Job: close the connector box on the right of a robot's elbow. The box's rim is a milled plane. On it, x is forward and z up from the elbow axis.

The rim's outline runs 1.5 mm inside the corners (284, 277.5), (143, 277.5), (143, 122), (131, 105), (170, 55), (212, 64), (240, 121) and (284, 121). M4 threads are at (272, 266), (155, 266), (150, 190), (198, 69), (272, 133) and (276, 200).

Plugged leads bow up to 33 mm out of the box. Four harness lines enter square to the short edge between (131, 105) and (170, 55), at its middle, centred 21 mm outside the rim plane. A rubber block 30 mm wide, reaching 36 mm out from the plane, surrounds them. The cover must come off with the harness left in place. Splash and knocks are normal, and the joint is bedded in liquid gasket; 1,500 a year.

The leads need 33 mm of depth inside an irregular outline, so this is a deep shell. Folded sheet would need welded corners. At 1,500 a year a gravity die in A356 suits it, and gives a clean skin for paint.

A 5 mm flange follows the rim. From it a crown rises to 42 mm, and up to 44 on two raised panels, with a 4.5 mm roof that leaves 37.5 mm inside. The crown's sides lean by 0.06, about 3.4°, so that it leaves the die. Its large corner radii, 40 and 44 mm, draw it back from the corner screws and give their heads room on the flange.

The harness notch is 30 mm wide and milled from the joint face to 36 mm out. Because it is open at the joint, the cover lifts straight off over the lines. The joint face has 1.5 mm of stock and is milled flat. Six 4.5 mm holes take the screws.

The part in FreeCAD (millimetres):

```python
"""Side box cover. The origin is on the elbow axis; the rim plane is y = -150, and the cover stands out from it toward -y."""

import math
import FreeCAD as App
import Part
from FreeCAD import Vector

STOCK = 2.5  # here it only sets the usual depth of a face cut; the cover's joint face is cast with COVER_STOCK
DRAFT = math.tan(math.radians(1.2))
CLEAR = {3: 3.4, 4: 4.5, 5: 5.5, 6: 6.6, 8: 9, 10: 11, 12: 13.5}


def bends(corners, inset=0):
    """Start, middle and end of each arc of an anticlockwise outline of corners (x, z, radius)."""
    nodes = [complex(x, z) for x, z, _ in corners]
    lines = []
    for a, b in zip(nodes, nodes[1:] + nodes[:1]):
        heading = (b - a) / abs(b - a)
        lines.append((a + 1j * heading * inset, heading))
    arcs = []
    for corner, (p, into), (q, out) in zip(corners, lines[-1:] + lines, lines):
        swing = math.atan2((out / into).imag, (out / into).real)
        side = math.copysign(1, swing)
        r = side * max(corner[2] - side * inset, 1)
        tip = p + into * ((q - p) / out).imag / (into / out).imag
        centre = tip - into * r * math.tan(swing / 2) + 1j * into * r
        arcs.append([centre - 1j * into * r * complex(math.cos(t), math.sin(t)) for t in (0, swing / 2, swing)])
    return arcs


def outline(level, corners, inset=0):
    arcs = [[Vector(p.real, level, p.imag) for p in arc] for arc in bends(corners, inset)]
    edges = []
    for arc, following in zip(arcs, arcs[1:] + arcs[:1]):
        edges.append(Part.Arc(*arc).toShape())
        edges.append(Part.LineSegment(arc[2], following[0]).toShape())
    return Part.Wire(edges)


def drafted(corners, start, end, edge=0, inset=0, draft=DRAFT):
    """A cast block that narrows from start to end, its far edge rounded."""
    wires = [outline(y, corners, inset + abs(y - start) * draft) for y in (start, end)]
    block = Part.makeLoft(wires, True, True)
    if edge:
        rim = [e for e in block.Edges if abs(e.CenterOfMass.y - end) < 1e-4]
        block = block.makeFillet(edge, rim)
    return block


SIDE_BOX = [(284, 277.5, 22), (143, 277.5, 22), (143, 122, 6), (131, 105, 10), (170, 55, 14), (212, 64, 14), (240, 121, 20), (284, 121, 22)]
SIDE_BOX_Y, SIDE_COVER_Y, SIDE_BOX_SWELL = -150, -192, 1.7
SIDE_COVER_SCREWS = [(272, 266), (155, 266), (150, 190), (198, 69), (272, 133), (276, 200)]
NOSE = [Vector(x, 0, z) for x, z, _ in SIDE_BOX[3:5]]
NOSE_EDGE, SPOUT_Y = (NOSE[0] - NOSE[1]).normalize(), -171
NOSE_WAY = NOSE_EDGE.cross(Vector(0, 1, 0))
SPOUT = (NOSE[0] + NOSE[1]) * 0.5 + NOSE_WAY * (SIDE_BOX_SWELL + SPOUT_Y * DRAFT) + Vector(0, SPOUT_Y, 0)
SPOUT_WAY = (NOSE_WAY + Vector(0, -DRAFT, 0)).normalize()
SIDE_COVER_FLANGE, COVER_STOCK = 5, 1.5
SIDE_CROWN = [(269, 273, 44), (157, 273, 44), (157, 128, 8), (134, 105, 14), (168, 62, 14), (216, 125, 14), (269, 125, 40)]
NOTCH_HALF = 15

# notch for the harness, open to the joint face, so that the cover lifts off the harness
notch_points = [SPOUT + NOSE_EDGE * u + SPOUT_WAY * w
                for u, w in ((-NOTCH_HALF, -22), (NOTCH_HALF, -22), (NOTCH_HALF, 9), (-NOTCH_HALF, 9))]
notch_outline = outline(SPOUT_Y - NOTCH_HALF, [(p.x, p.z, 7) for p in notch_points])
side_notch = Part.Face(notch_outline).extrude(Vector(0, 39, 0))

# joint face
side_cover_face = Part.makeBox(180, STOCK + 0.5, 245, Vector(115, SIDE_BOX_Y, 45))

# screw holes
side_cover_holes = [Part.makeCylinder(CLEAR[4] / 2, SIDE_COVER_FLANGE + 0.5, Vector(x, SIDE_BOX_Y, z), Vector(0, -1, 0))
                    for x, z in SIDE_COVER_SCREWS]


def side_cover_casting():
    cover = drafted(SIDE_BOX, SIDE_BOX_Y + COVER_STOCK, SIDE_BOX_Y - SIDE_COVER_FLANGE, 1, 1.5)
    cover = cover.fuse(drafted(SIDE_CROWN, SIDE_BOX_Y - 1, SIDE_COVER_Y, 9, draft=0.06))
    cover = cover.fuse(drafted([(178, 163, 10), (242, 163, 24), (242, 227, 24), (178, 227, 10)], SIDE_COVER_Y + 1, SIDE_COVER_Y - 1, draft=0.5))  # raised panel
    cover = cover.fuse(drafted([(186, 182, 4), (169, 136, 7), (216, 149, 4)], SIDE_COVER_Y + 1, SIDE_COVER_Y - 2, draft=0.5))  # facet toward the nose
    cover = cover.removeSplitter()
    return cover.cut(drafted(SIDE_CROWN, SIDE_BOX_Y + 2, SIDE_COVER_Y + 4.5, 4.5, 4.5, draft=0.06))


cover = side_cover_casting().cut(side_cover_face)
for hole in side_cover_holes:
    cover = cover.cut(hole)
cover = cover.cut(side_notch)

result = cover.removeSplitter()
Part.show(result)
```
